This pin is the knee of the toggle that opens and closes a circuit breaker. Two springs pull on it, and four links turn on it. Positions are distances to each side of the middle plane:

- 0 to 1.0 mm: edge of a hardened cradle. When the toggle is almost straight, the pin strikes this edge, which then lies 2.7 mm from the pin's axis.
- 1.1 to 2.1 mm: upper link, hole 4.1 mm.
- 2.15 to 3.15 mm: lower link, hole 4.1 mm.
- 7.95 mm: hook of a main spring, 1.65 mm wire. It pulls with up to about 136 N and must not wander along the pin.
- 12.75 mm: wall of the frame.

Nothing outside the links holds the pin endways, so it has to stay centred by itself. It works a few times a month for 20 years, greased once. One per breaker makes 50,000 a year.

The pin has to centre itself between links that slide on from both ends, so its one thick place is in the middle. A collar of 5.4 mm, 2 mm long, cannot pass the 4.1 mm holes of the upper links and keeps the pin centred. Its radius of 2.7 mm also meets the cradle's edge.

The rest is 4 mm thick. A spring's pull bends it most at the upper link, 6.35 mm from the hook: 136 N x 6.35 mm / 6.28 mm³ = 137 MPa. Two grooves, 1.9 mm wide and 0.4 mm deep, hold the 1.65 mm hooks at 7.95 mm. With a length of 21.4 mm, 1.8 mm of pin remains outside each groove, and 2 mm is free to the frame.

It is cold headed from 23MnB4: the collar is upset and the grooves are rolled, without chips. Hardening to 36 HRC guards against wear, since the hooks rub in the grooves and the collar strikes hardened steel. Zinc keeps off rust.

The model, in build123d:

```python
"""Knee pin."""

from build123d import *

CRADLE_T = 2
PIN_D = 4
COLLAR_D = 5.4
KNEE_PIN_L = 21.4
HOOK_GROOVE_D = 3.2
HOOK_GROOVE_W = 1.9
MAIN_SPRING_Z = 7.95

with BuildPart() as pin:
    Cylinder(PIN_D / 2, KNEE_PIN_L)
    Cylinder(COLLAR_D / 2, CRADLE_T)
    with BuildSketch(Plane.XY.offset(MAIN_SPRING_Z), Plane.XY.offset(-MAIN_SPRING_Z)):
        Circle(PIN_D)
        Circle(HOOK_GROOVE_D / 2, mode=Mode.SUBTRACT)
    extrude(amount=HOOK_GROOVE_W / 2, both=True, mode=Mode.SUBTRACT)

result = pin.part
```
